Each wheel of a field robot has its own driven axle. Positions are along the axle from the leg's outer face, outward positive.

- Ball bearings: 25 × 52 × 15 mm from +32 to +47, fixed; 25 × 47 × 12 mm from −64.5 to −52.5, floating in its housing.
- Outside the first bearing come a seal sleeve to +62, a keyed hub to +98 and a 6 mm washer, all held by an M16 × 1.5 lock nut 19.6 mm high.
- A gearbox with a keyed hollow shaft, bore 25 mm and 95 mm long, is centred at −113.5. It must be held endways on the axle and slide off inward.
- Both keys are 8 mm wide.
- Torque: 40 N m, peak 65 N m. At the tyre's contact, at +75 and 210 mm below: 1,500 N up and 500 N sideways.
- 80 a year.

Everything slides on from one end or the other, so the shaft is thickest in the middle. A 30 mm body between the bearings gives each a shoulder. The seats are ground to 25.01 mm for a light press fit. Beyond them the shaft is 24.96 mm, so bearings, hub and gearbox pass freely.

The thread's shoulder is at +97, 1 mm inside the hub's end. The nut therefore clamps hub, sleeve and bearing against the body. Two circlip grooves hold the gearbox, and the outer clip also keeps the inner bearing in place.

The side force dominates: 500 N × 0.21 m = 105 N m. With the upward load, about 158 N m reach the outer bearing, or 103 MPa on 25 mm. The hub's keyway sees about the same. C45 bright bar carries that without heat treatment.

It is turned from 30 mm bar, so the body needs no cut. Both keyways are milled in line, in one setting.

The part in OpenSCAD (millimetres):

```openscad
// Axle.

$fn = 96;
eps = 0.01;

LEAD_IN = 0.5;
LEG_D = 60;
AXLE_D = 25;
AXLE_BODY = 30;
AXLE_IN = -166;
AXLE_SHOULDER = 97;
AXLE_END = 128;
SLIP = 0.04;  // off a shaft that a hub slides on
AXLE_SEAT = 25.01;
NUT_THREAD = 16;
RELIEF_D = 13.6;
RELIEF_W = 3;
// 6205 and 6005, both sealed
OUTER_BEARING = [25, 52, 15];
INNER_BEARING = [25, 47, 12];
OUTER_AT = 32;
INNER_AT = -64.5;
AXLE_CLIP_D = 23.9;
AXLE_CLIP_SLOT = 1.3;
KEY_W = 8;
KEY_DEEP = 4;
GEAR_W = 85;
HOLLOW_L = 95;
GEAR_GAP = 11;
GEAR_FLOAT = 0.2;
GEAR_AT = -LEG_D - GEAR_GAP - GEAR_W / 2;
AXLE_CLIPS = [INNER_AT, GEAR_AT - HOLLOW_L / 2 - GEAR_FLOAT];  // the outboard flanks of their grooves
// middle, length; 72 MPa on the hub's flank at 65 N m
HUB_KEY = [79, 32];
GEAR_KEY = [GEAR_AT, 50];

CLIP_AT = OUTER_AT + OUTER_BEARING[2];
INNER_SHOULDER = INNER_AT + INNER_BEARING[2];

// Profile of a shaft's M16 x 1.5 end with its relief.
function threaded_end(shoulder, end) = [
    [RELIEF_D / 2, shoulder], [RELIEF_D / 2, shoulder + RELIEF_W], [NUT_THREAD / 2, shoulder + RELIEF_W],
    [NUT_THREAD / 2, end - 1], [NUT_THREAD / 2 - 1, end], [0, end]
];

seat = AXLE_SEAT / 2;
slip = (AXLE_D - SLIP) / 2;
body = AXLE_BODY / 2;
grooves = [for (z = AXLE_CLIPS)
    [[slip, z - AXLE_CLIP_SLOT], [AXLE_CLIP_D / 2, z - AXLE_CLIP_SLOT], [AXLE_CLIP_D / 2, z]]];

module slot(length, width) {
    hull()
        for (side = [-1, 1])
            translate([side * (length - width) / 2, 0])
                circle(d = width);
}

module shaft() {
    rotate_extrude()
        polygon([
            [0, AXLE_IN], [slip - 1, AXLE_IN], [slip, AXLE_IN + 1],
            each grooves[1], [slip, AXLE_CLIPS[1]], each grooves[0],
            [seat, INNER_AT], [seat, INNER_SHOULDER],
            [body - LEAD_IN, INNER_SHOULDER], [body, INNER_SHOULDER + LEAD_IN],
            [body, OUTER_AT - LEAD_IN], [body - LEAD_IN, OUTER_AT],
            [seat, OUTER_AT],
            [seat, CLIP_AT], [slip, CLIP_AT],
            [slip, AXLE_SHOULDER - LEAD_IN], [slip - LEAD_IN, AXLE_SHOULDER],
            each threaded_end(AXLE_SHOULDER, AXLE_END)
        ]);
}

// A keyway in the +y side, its length along the shaft.
module keyway(middle, length) {
    translate([0, AXLE_D / 2 - KEY_DEEP, middle])
        rotate([-90, -90, 0])
            linear_extrude(KEY_DEEP + eps)
                slot(length, KEY_W);
}

difference() {
    shaft();
    for (key = [HUB_KEY, GEAR_KEY])
        keyway(key[0], key[1]);
}
```
